- Stiffens the joint between a tipping table's front rail and the hinge pad under it.
- Datum: the corner where the rail's front face meets the pad's upper face.
- Rail: 100 mm high, square tube, outer corners rounded to 7.5 mm.
- Pad: reaches 58 mm forward of the rail. Screw holes of 12 mm open in it, 78 mm either side of the hinge's middle. The pieces stand between them, two to a hinge.
- Hinge pin: 78 mm below the pad's upper face.
- Load: 24 kN per hinge, horizontal, as a full table starts to rise. That is 0.94 kN m on each piece.
- Timber starts 103 mm above the pad's upper face.
- Slab stop: at one hinge its lowered arm lies 1 mm in front of the rail, 30 to 74 mm above the pad's upper face, and ends 58 mm from the hinge's middle.
- Water and stone slurry; 480 needed a year.

The pin pulls well below the pad and tries to roll it off the rail, so the piece has to turn that moment into the rail's front wall. A triangular plate does this with the least steel. It is laser-cut from 20 mm S235, which welds to both neighbours.

The height is 92 mm, nearly the rail's full face, and stops where the upper corner starts to round. If the rail's underside helps with nothing, each root takes 12 kN at 78 + 46 = 124 mm below its middle: 1.49 kN m / (20 x 92² / 6) + 12 kN / (20 x 92) = 59 MPa. The foot is shorter and takes more: 0.94 kN m / (20 x 55² / 6) = 93 MPa. S235 of this thickness yields at 225 MPa.

The foot is 55 mm deep and ends 3 mm short of the pad's front edge, which leaves a ledge for the weld. The tip is 12 mm wide and the toe 12 mm high, so neither burns away in welding.

The pieces stand 47 mm either side of the hinge's middle, so their outer flanks lie at 57 mm. That is 1 mm from the end of the slab stop's arm, and the weld to the rail would foul it. The arm must be made 10 mm shorter, which leaves 11 mm for the weld.

The part in CadQuery (millimetres):

```python
"""Hinge rib."""

import cadquery as cq

TABLE_D = 2000
TABLE_Y = 950
TABLE_FRONT = TABLE_Y - TABLE_D / 2
LEAF_YS = (-108, -4)
HINGE_RIB_H = 92
HINGE_RIB_T = 20


def make_hinge_rib():
    toe = LEAF_YS[0] - TABLE_FRONT + 3
    return (
        cq.Workplane("XY", origin=(0, 0, -HINGE_RIB_T / 2))
        .polyline([(0, 0), (0, HINGE_RIB_H), (-12, HINGE_RIB_H), (toe, 12), (toe, 0)])
        .close()
        .extrude(HINGE_RIB_T)
        .edges("|Z and (not >X) and (not <Y)")
        .fillet(4)
    )


result = make_hinge_rib()
```
